A camera-like sensor looks at the floor from under a 121 g quadcopter. Its housing is also what the craft stands on; 30,000 a year. Datum: craft centre, z = 0 at the belly's underside, front toward -x.
- Sensor board 19 x 17 mm, centred at x = -2.2, underside at z = 0. Its 6 mm lens reaches z = -4.3 and must not touch the desk.
- Its screws, 1.4 x 4 mm, are at (4.8, -5.5) and (-9.2, 5.5).
- Its lead leaves toward -y at x = -3.2, from a socket 6.8 mm long that reaches z = -3.2. The board must not go in turned round.
- The belly has pilot holes for 1.4 mm screws at (7, -19) and (-2, 19), and two rails with inner faces at y = ±21.9.
- A 3.4 mm moulding stud stands 2 mm below the belly at x = 10.3.

As the craft's foot, the housing wants a broad, flat base: 28 x 32 mm, which fits between the rails with room for the screws. It is 5.8 mm deep, so the lens sits 1.5 mm above the desk. The walls are 1.1 mm ABS, moulded as an open tray parted at its rim.

Two ears take the belly screws. They reach to 0.3 mm from the rails, which centre the housing, and they are not opposite each other, so it fits one way round only.

Inside, two posts take the sensor's screws, and a collar with a 6.4 mm hole centres the lens. A rib stands where the lead's socket would come if the board were turned round, so a wrong board can't seat. A notch 9 mm wide and 3.8 mm high lets the lead out. The tray is hollow at the rear, which clears the stud. The outer bottom edge is rounded by 0.8 mm.

The part in FreeCAD (millimetres):

```python
"""Belly housing."""

import math
import FreeCAD as App
import Part
from FreeCAD import Vector

HOUSING_WALL = 1.1
RIB = 0.9
DRAFT, SLIGHT_DRAFT = 1, 0.6
PILOT_D = 1.1
CLEAR_D = 1.6
BOSS_D = 3.2
BELLY_W = 46
RAIL_T = 1.1
HOUSING, HOUSING_CORNER, HOUSING_EDGE, EAR_W, EAR_T, EAR_PLAY = (28, 32, 5.8), 4, 0.8, 5.5, 1, 0.3
HOUSING_SCREWS = [(7, -19), (-2, 19)]
FLOW_X = -2.2
FLOW_BOARD = (19, 17, 0.8)
FLOW_LENS_D = 6
FLOW_HOLES, FLOW_LEAD_X, FLOW_PLAY = [(7, -5.5), (-7, 5.5)], -1, 0.4
FLOW_SCREWS = [(FLOW_X + x, y) for x, y in FLOW_HOLES]
HOUSING_NOTCH_X, HOUSING_NOTCH_W, HOUSING_NOTCH_H, LENS_COLLAR_H = -4.5, 9, 3.8, 1.8


def post(d, start, end, draft=SLIGHT_DRAFT):
    """A round post or core pin along z, d across at its tip, z = start, and wider toward its root, z = end."""
    root = d / 2 + abs(end - start) * math.tan(math.radians(draft))
    low, high = (d / 2, root) if start < end else (root, d / 2)
    foot = Vector(0, 0, min(start, end))
    return Part.makeCone(low, high, abs(end - start), foot) if draft else Part.makeCylinder(d / 2, abs(end - start), foot)


def outline(x, y, z, corner=0):
    """A rectangle between two x and two y at height z, with round corners if corner is given."""
    (x0, x1), (y0, y1) = sorted(x), sorted(y)
    x0, x1, y0, y1 = x0 + corner, x1 - corner, y0 + corner, y1 - corner
    points = [Vector(x1, y1, z), Vector(x0, y1, z), Vector(x0, y0, z), Vector(x1, y0, z)]
    if not corner:
        return Part.makePolygon(points + points[:1])
    arcs = [
        Part.Arc(Part.Circle(p, Vector(0, 0, 1), corner), i * math.pi / 2, (i + 1) * math.pi / 2)
        for i, p in enumerate(points)
    ]
    edges = []
    for i, arc in enumerate(arcs):
        edges += [arc.toShape(), Part.makeLine(arc.EndPoint, arcs[(i + 1) % 4].StartPoint)]
    return Part.Wire(edges)


def block(x, y, start, end, draft=SLIGHT_DRAFT, corner=0):
    """A rib or a block between two x and two y at its tip, z = start, and wider toward its root, z = end."""
    spread = abs(end - start) * math.tan(math.radians(draft))
    root_x = min(x) - spread, max(x) + spread
    root_y = min(y) - spread, max(y) + spread
    tip = outline(x, y, start, corner)
    root = outline(root_x, root_y, end, corner + spread if corner else 0)
    return Part.makeLoft([tip, root], True, True)


def about(middle, size):
    return middle - size / 2, middle + size / 2


def housing_room():
    """z = 0 is the belly's underside."""
    length, width, deep = HOUSING
    floor = HOUSING_WALL - deep
    room = block(about(0, length - 2 * HOUSING_WALL), about(0, width - 2 * HOUSING_WALL), floor, 0, DRAFT, HOUSING_CORNER - HOUSING_WALL)
    room = room.fuse(block(about(HOUSING_NOTCH_X, HOUSING_NOTCH_W), (-width / 2 - 1, -width / 2 + 2), -HOUSING_NOTCH_H, 0, DRAFT)).removeSplitter()
    for x, y in FLOW_SCREWS:
        room = room.cut(post(BOSS_D, 0, -deep).translated(Vector(x, y, 0)))
        room = room.fuse(post(PILOT_D, floor + 0.6, 0, 0).translated(Vector(x, y, 0)))
    # A collar centres the lens, and a rib under the board stands where the socket would if the module were turned round
    collar = post(FLOW_LENS_D + FLOW_PLAY + 2 * RIB, floor + LENS_COLLAR_H, -deep)
    room = room.cut(collar.translated(Vector(FLOW_X, 0, 0)))
    return room.cut(block(about(FLOW_X - FLOW_LEAD_X, RIB), (FLOW_BOARD[1] / 2 - 3, FLOW_BOARD[1] / 2), 0, -deep))


length, width, deep = HOUSING
reach = BELLY_W / 2 - RAIL_T - EAR_PLAY
housing = block(about(0, length), about(0, width), -deep, 0, DRAFT, HOUSING_CORNER)
housing = housing.makeFillet(HOUSING_EDGE, [e for e in housing.Edges if e.CenterOfMass.z < -deep + 0.01])
# The ears reach to the rails, which centre the housing
for x, y in HOUSING_SCREWS:
    housing = housing.fuse(block(about(x, EAR_W), (0, math.copysign(reach, y)), -EAR_T, 0, DRAFT, 1.5)).removeSplitter()
housing = housing.cut(housing_room())
for x, y in HOUSING_SCREWS:
    housing = housing.cut(Part.makeCylinder(CLEAR_D / 2, deep + 1, Vector(x, y, -deep)))
lens = post(FLOW_LENS_D + FLOW_PLAY, HOUSING_WALL + LENS_COLLAR_H - deep, -deep)
housing = housing.cut(lens.translated(Vector(FLOW_X, 0, 0)))

result = housing.removeSplitter()
Part.show(result)
```
